This is the upper deck of a quadcopter frame. Datum: the craft's centre, x sideways, y to the rear, in mm.

- It rests on 6 mm standoffs with M3 threads at (±16, -72), (±10, -35), (±18.5, 26.5) and (±9.5, 86).
- The battery, 250 g, is strapped on top, on a 1 mm pad glued to the deck, between y = -28 and 60 and presses with 21 N at full thrust. Nothing may stick up into it.
- An action camera on the nose, 150 g, is tied down with cable ties and presses with 13 N.
- Upright plates at x = ±10 to 12.5 locate from below with tabs 1.1 high, at y = -74.8 to -69 and -46.6 to -43. Their top edges dip 2 mm from y = -64.8 to -49.8, so that cable ties can pass, and ahead of y = -81.6 they rise level with this deck's top. Between them a camera tilts up to 60 degrees about y = -81.5.
- Propeller edges come to x = ±22.5 at y = ±72.
- Some builds need a two-hole SMA jack at the tail, screws 12 apart.
- It must not conduct. 1,000 a year.

The 21 N battery sits between posts 61.5 mm apart. Taken at mid-span, the moment is 21 x 61.5 / 4 = 323 N mm. Phenolic laminate, 2.5 mm thick, insulates and can spare material: triangular windows turn the middle into a truss with about 12 mm of sheet left near mid-span, and the stress is still only about 26 MPa.

Countersinks 6.3 mm across sink the eight screw heads until they stand only 0.05 mm proud, far less than the 1 mm pad under the battery. The uprights' tabs go into blind pockets 1.2 mm deep, so nothing breaks through. These are routed from below, then the sheet is turned for everything else.

The nose is a fork, open for 20 mm between its tips, so that the tilted camera can look up. At the rotors it is 19.9 mm from the centre line, 2.6 mm inside the propeller edge. Six slots take cable ties for the action camera. A 7.7 mm hole with two M2 slots takes the SMA jack.

CAD program (build123d, mm):

```python
"""Top plate."""

from build123d import *

PLATE_T = 2.5
TOP_CHAMFER = 0.25
INSIDE_R = 0.9  # smallest inside corner of the thin plates, but for the tabs' dog-bones
M3_CLEAR, M2_CLEAR = 3.2, 2.2
COUNTERSINK_D = 6.3
NOSE_POST = (16, -72)
TAIL_POST = (9.5, 86)
INNER_SCREW = (10, 35)
OUTER_SCREW = (18.5, 26.5)
CAMERA_W = 20  # standard 20 mm camera, or a 19 mm one with two shims; M2 side screws
FORK_Y = -81.4
TOP_TABS = [(-74.8, -69, 0.05), (-46.6, -43, 0.6)]  # the rear one only guides sideways
POCKET_DEPTH = 1.2
TAB_SLOT_W = PLATE_T + 0.05  # cut to suit each batch of sheet
TAB_RELIEF_R = 0.7  # dog-bones at the tabs' roots and in the slots' corners
TRUSS_EDGE = [(13, -5.5, 6), (13.6, -3.5, 6), (13.6, 3.5, 6), (13, 5.5, 6)]
TOP = [(10, -72, 8.5), (10, FORK_Y, 0.6), (13, FORK_Y, 2), (19.9, -77, 8), (19.9, -69.2, 3), (14.5, -65, 4),
       (14.5, -40.6, 2), (15.7, -39, 2), (15.3, -31.4, 2), (13, -29.4, 2), *TRUSS_EDGE, (13.2, 18, 2), (22.4, 23.8, 2),
       (22.4, 29, 2.5), (13.4, 35, 2), (10.3, 68.5, 4), (15.3, 76, 3), (13, 89, 2.5), (6, 92.4, 1), (5.7, 84.4, 2),
       (0, 81, 1.5)]
TRUSS_WINDOWS = [  # in all four quarters
    [(1.3, 1.4, INSIDE_R), (1.3, 12.2, INSIDE_R), (9.9, 1.4, INSIDE_R)],
    [(9.2, 6.2, INSIDE_R), (2.4, 14.6, INSIDE_R), (9.2, 24.2, INSIDE_R)]]
END_WINDOW = [(1.3, 17.4, INSIDE_R), (1.3, 35.2, INSIDE_R), (9.3, 28, INSIDE_R)]
EYE_WINDOW = [(6.6, -71.4, INSIDE_R), (3, -68.3, 2), (1.9, -64.3, 1.2), (5.9, -59.7, INSIDE_R), (7.7, -62.7, 1.2)]
CHEVRON_WINDOW = [(0, -38.2, 3), (7.8, -41.2, 1.3), (7.8, -44.1, 1.3)]
LEAD_WINDOW = [(0, 38.6, 2), (6.2, 42.3, 1.5), (4.4, 63.7, 2), (0, 65.8, 3)]
TIE_SLOT_X, TIE_SLOT_Y, TIE_SLOT_PITCH, TIE_SLOT, TIE_SLOT_ANGLE = 11.1, -56.8, 5.9, (3.3, 2.1), -25
SMA_Y, SMA_D, SMA_SCREWS, SMA_SLOT = 73.8, 7.7, 12, (3.5, M2_CLEAR)  # standard two-hole flanged SMA jack


def outline(corners):
    """A face with rounded corners."""
    with BuildSketch(mode=Mode.PRIVATE) as sketch:
        with BuildLine():
            FilletPolyline([c[:2] for c in corners], radius=[c[2] for c in corners], close=True)
        make_face()
    face = sketch.face()
    return face if face.normal_at().Z > 0 else -face


def flipped(corners, sx=1, sy=1):
    return [(sx * x, sy * y, r) for x, y, r in corners]


def symmetric(half):
    return outline(half + flipped([c for c in reversed(half) if c[0]], sx=-1))


def both_sides(corners):
    return [outline(flipped(corners, sx)) for sx in (1, -1)]


def quarters(corners):
    return both_sides(corners) + both_sides(flipped(corners, sy=-1))


def pair(at, sy=1):
    return [(at[0], sy * at[1]), (-at[0], sy * at[1])]


def tab_slots(tab):
    """The two slots for a tab of the side plates. The dog-bones go sideways, and leave the ends flat."""
    start, end, play = tab
    length = end - start + play
    with BuildSketch(mode=Mode.PRIVATE) as sketch, Locations(pair(((CAMERA_W + PLATE_T) / 2, (start + end) / 2))):
        Rectangle(TAB_SLOT_W, length)
        with GridLocations(0, length - 2 * TAB_RELIEF_R, 1, 2):
            SlotCenterToCenter(TAB_SLOT_W, 2 * TAB_RELIEF_R)
    return sketch.sketch


SHORT_POST_PLACES = pair(INNER_SCREW, -1) + pair(OUTER_SCREW)
LONG_POST_PLACES = pair(NOSE_POST) + pair(TAIL_POST)
TOP_SCREW_PLACES = LONG_POST_PLACES + SHORT_POST_PLACES


def top_plate_sketch():
    with BuildSketch() as sketch:
        add(symmetric(TOP))
        for window in (*TRUSS_WINDOWS, END_WINDOW):
            add(quarters(window), mode=Mode.SUBTRACT)
        add([*both_sides(EYE_WINDOW), symmetric(CHEVRON_WINDOW), symmetric(LEAD_WINDOW)], mode=Mode.SUBTRACT)
        for side in (1, -1):
            with Locations((side * TIE_SLOT_X, TIE_SLOT_Y)), GridLocations(0, TIE_SLOT_PITCH, 1, 3):
                SlotOverall(*TIE_SLOT, rotation=side * TIE_SLOT_ANGLE, mode=Mode.SUBTRACT)
        with Locations((0, SMA_Y)):
            Circle(SMA_D / 2, mode=Mode.SUBTRACT)
            with GridLocations(SMA_SCREWS, 0, 2, 1):
                SlotOverall(*SMA_SLOT, rotation=90, mode=Mode.SUBTRACT)
    return sketch.sketch


with BuildPart() as plate:
    extrude(top_plate_sketch(), PLATE_T, dir=(0, 0, 1))
    chamfer(plate.faces().sort_by(Axis.Z)[-1].outer_wire().edges(), TOP_CHAMFER)
    with Locations((0, 0, PLATE_T)), Locations(TOP_SCREW_PLACES):
        CounterSinkHole(M3_CLEAR / 2, COUNTERSINK_D / 2, counter_sink_angle=90)
    for tab in TOP_TABS:  # blind pockets for the side plates
        extrude(tab_slots(tab), POCKET_DEPTH, dir=(0, 0, 1), mode=Mode.SUBTRACT)

result = plate.part
```
